The motor of a bench pump needs forced air while it runs for hours in rooms up to 40 °C. A fan on the front end of its shaft is to provide it. Positions are from that shaft end.

- Shaft: 11.98 mm diameter, with a flat 5.0 mm off the axis over the first 32 mm. The end is tapped M4, 9.5 mm deep, for an M4 x 10 pan-head screw.
- A fixed shroud surrounds the fan, at least 47.5 mm in radius.
- A rotating counterweight begins 18 mm behind the shaft end; a fixed grille lies 21 mm in front.
- Speed 1,400 rpm, always anticlockwise seen from the grille; the air must go from the grille back to the motor.
- It must come off and go back on without special tools.
- 10,000 a year.

Glass-filled nylon suits a warm, spinning part and can be moulded in one shot. I want a mould that simply opens and shuts, so the blades must not overlap when seen along the shaft. Six blades, 25.2 mm wide near the tip as seen along the shaft and pitched at 27°, leave open gaps between them. The parting line follows the blades' edges and slopes across each gap. Under each blade only the front mould half can form the hub, and behind it only the rear half. A hub that narrowed all the way toward the counterweight would catch the front half by up to 0.12 mm, so it narrows toward both ends, by 0.1 mm in radius. From 6 to 9.7 mm behind its front face, where both halves form it, it is straight; so short a band needs no draft, as the nylon shrinks away from the steel around it.

The tip radius is 46 mm, which gives at least 1.5 mm to the shroud. Blades are 2 mm thick and the hub is 16 mm long, ending 4.5 mm short of the counterweight.

A D-shaped bore on the shaft's flat carries the torque, so the M4 screw only has to hold the fan on. A 2.5 mm floor seats on the shaft's end under its head. The hub is 30 mm across; solid, it would sink and cool slowly, so a ring-shaped pocket leaves an inner sleeve and an outer wall of about 2 to 2.5 mm each, with the sleeve thicker at the flat.

The part in CadQuery (millimetres):

```python
"""Fan. z = 0 is its front face, 2.5 mm in front of the shaft's end; z runs toward the counterweight."""

import math

import cadquery as cq

SHAFT_D = 12
FLAT = 5
FAN_R, FAN_HUB_R, FAN_H, FAN_FLOOR, FAN_BLADES, FAN_PITCH = 46, 15, 16, 2.5, 6, 27


def turned(*points):
    """A body of revolution about z through (r, z) points."""
    return cq.Workplane("XZ").polyline(points).close().revolve(360, (0, 0), (0, 1))


def fan_blade(below=2.0):
    """One blade, seen along the shaft as a trapezoid and pitched about its radius."""
    slab = (
        cq.Workplane("XY")
        .box(3 * FAN_R, 2 * FAN_R, below, centered=(True, True, False))
        .translate((0, 0, -below))
        .rotate((0, 0, 0), (1, 0, 0), FAN_PITCH)
        .translate((0, 0, FAN_H / 2 + 1))
    )
    return (
        cq.Workplane("XY")
        .polyline([(FAN_HUB_R - 2, -5.5), (FAN_R, -13), (FAN_R, 13), (FAN_HUB_R - 2, 5.5)])
        .close()
        .extrude(FAN_H)
        .intersect(cq.Workplane("XY").circle(FAN_R).extrude(FAN_H))
        .intersect(slab)
    )


# the hub narrows toward both ends, so each mould half draws off; both form the straight band between
fan = turned(
    (0, 0),
    (FAN_HUB_R - 0.1, 0),
    (FAN_HUB_R, 6),
    (FAN_HUB_R, 9.7),
    (FAN_HUB_R - 0.1, FAN_H),
    (0, FAN_H),
)
blade = fan_blade()
for i in range(FAN_BLADES):
    fan = fan.union(blade.rotate((0, 0, 0), (0, 0, 1), i * 360 / FAN_BLADES))

groove = (
    turned((8.6, FAN_FLOOR), (FAN_HUB_R - 2.4, FAN_FLOOR), (FAN_HUB_R - 2.1, FAN_H), (8.3, FAN_H))
    .faces("<Z")
    .edges()
    .fillet(1)
)
fan = fan.cut(groove)

# the D bore takes the shaft's flat
bore_depth = FAN_H - FAN_FLOOR
r0, f0 = SHAFT_D / 2 + 0.05, FLAT + 0.05
flare = bore_depth * math.tan(math.radians(0.5))
r1, f1 = r0 + flare, f0 + flare
y0, y1 = math.sqrt(r0**2 - f0**2), math.sqrt(r1**2 - f1**2)
bore = (
    cq.Workplane("XY", origin=(0, 0, FAN_FLOOR))
    .moveTo(-f0, -y0)
    .threePointArc((r0, 0), (-f0, y0))
    .close()
    .workplane(offset=bore_depth)
    .moveTo(-f1, -y1)
    .threePointArc((r1, 0), (-f1, y1))
    .close()
    .loft(combine=True)
)
fan = fan.cut(bore)
fan = fan.cut(cq.Workplane("XY").circle(2.25).extrude(FAN_FLOOR))

result = fan
```
